- Lies between four lead batteries and their steel tray in an unsprung tracked vehicle, to soften blows and protect the paint.
- Tray: 313 x 186 inside, flat bottom, with an inside bend radius of 1.2 along all four walls.
- Batteries: each 77 x 181 and 6.5 kg, standing side by side as a block of 308 x 181 in the tray's middle. Two bars clamp them down from above.
- Up to 5 mm of height is available under the batteries.
- Traces of battery acid, damp, constant shaking.
- One per vehicle, 150 a year.

EPDM stands up to dilute acid and damp, and sheet of it is a stock item. At 150 a year a mould isn't worth its cost, so the mat is laser cut from 3 mm sheet. That takes up unevenness between tray and cases and leaves 2 of the 5 mm height free.

It measures 310 x 183. The gap of 1.5 to each wall keeps its edge off the 1.2 bend, where it would ride up. It still reaches 1 beyond the batteries on every side, so no case stands on bare steel. The corners are rounded to 4.

The weight is only 255 N over the whole block, so the rubber hardly sinks under it. It has no holes, and nothing but the batteries holds it down.

The part in FreeCAD (millimetres):

```python
"""Battery mat."""

import FreeCAD as App
import Part
from FreeCAD import Vector

THIN_T = 1.2
BATTERY = (77, 181, 170)
BATTERIES = 4
TRAY_PLAY = 2.5
MAT_T = 3
MAT_GAP = 1.5
TRAY_W, TRAY_L = BATTERIES * BATTERY[0] + 2 * (TRAY_PLAY + THIN_T), BATTERY[1] + 2 * (TRAY_PLAY + THIN_T)

width = TRAY_W - 2 * (THIN_T + MAT_GAP)
length = TRAY_L - 2 * (THIN_T + MAT_GAP)

mat = Part.makeBox(width, length, MAT_T, Vector(-width / 2, -length / 2, 0))
corners = [e for e in mat.Edges if abs(e.CenterOfMass.z - MAT_T / 2) < 0.01]
mat = mat.makeFillet(4, corners)

result = mat
Part.show(result)
```
